Spare grippers for a take-out robot are to hang outside the guard, below the conveyor. I need the rail they hang from.

Two guard posts of 40 x 40 slotted profile stand with their centres at x = 60 and 955; their front faces are at y = 0 and have 8 mm slots for M6 nuts. The rail goes across them with its middle at z = 560, in front of the posts. The conveyor's underside is at z = 816.

A gripper is up to 220 wide, weighs about 3 kg and hangs by one M6 screw through its 25 mm thick spine. Grippers differ in width and length, so their places must be free to shift along the rail and in height. Allow for a person pulling at one with 200 N. 300 a year.

Places that can shift ask for slots, so the rail is a slotted profile. The 40 x 80 size, with its 80 side upright, gives two rows of slots 40 apart on the front: a gripper can hang high or low, anywhere between the post screws, on an M6 slot nut.

The height helps the mounting too. Each post gets two screws, 40 apart, and the pair keeps the rail from tipping when somebody pulls at a gripper; a 40 mm profile would have room for one. The screws pass right through four 7 mm holes into nuts in the posts' slots. On the front the holes open into the slots, so wide washers bridge them under the heads. The screws also bar the slots' ends, so the grippers' nuts, with a spare or two in each row, must be slid in before the rail is screwed on.

The rail is sawn to 935, flush with the posts' outer faces, drilled in a jig and anodised. A 200 N pull in mid-span bends it with 200 x 0.895 / 4 = 45 N m.

The part in CadQuery (millimetres):

```python
"""Tool rail.

Drawn lying along z, which is the brief's x. Here x points up, from the rail's middle at the brief's z = 560,
and y points forward, away from the posts, from the middle of the rail's 40 depth.
"""

import cadquery as cq

CORE = {8: 6.8}
PROFILE, SLOT_W, SLOT_LIP, SLOT_DEPTH, PROFILE_CORNER, KEY_HOLE = 40, 8.2, 4.5, 12.25, 4, 7
HALF = PROFILE / 2
FRONT_POSTS_X = (60, 955)
TOOL_RAIL_X = (40, 975)

span = TOOL_RAIL_X
y_holes = FRONT_POSTS_X
length = span[1] - span[0]
cores = (-HALF, HALF)

base = cq.Workplane("XY", origin=(0, 0, span[0]))

# The slotted profile's outline, its cell and its cores
rail = base.rect(2 * PROFILE, PROFILE).extrude(length).edges("|Z").fillet(PROFILE_CORNER)

slot_half = [(SLOT_W / 2, 0), (SLOT_W / 2, SLOT_LIP), (10, SLOT_LIP), (10, 7.4), (5.15, SLOT_DEPTH)]
slot_points = slot_half + [(-u, v) for u, v in slot_half[::-1]]
slot = base.polyline(slot_points).close().extrude(length)

slot_places = [(-PROFILE, 0, -90), (PROFILE, 0, 90)]
slot_places += [(x, -HALF, 0) for x in cores] + [(x, HALF, 180) for x in cores]
for x, y, angle in slot_places:
    rail = rail.cut(slot.rotate((0, 0, 0), (0, 0, 1), angle).translate((x, y, 0)))

cell_half = [(7, -17), (7, -11.5), (12.5, -6), (12.5, 6), (7, 11.5), (7, 17)]
cell = (
    base.polyline(cell_half + [(-x, -y) for x, y in cell_half])
    .close()
    .extrude(length)
    .edges("|Z and (>Y or <Y)")
    .fillet(1)
)
rail = rail.cut(cell)

rail = rail.cut(base.pushPoints([(x, 0) for x in cores]).circle(CORE[8] / 2).extrude(length))

# Key holes through the depth, at the front posts
key_holes = (
    cq.Workplane("XZ")
    .pushPoints([(x, z) for x in cores for z in y_holes])
    .circle(KEY_HOLE / 2)
    .extrude(HALF, both=True)
)

result = rail.cut(key_holes)
```
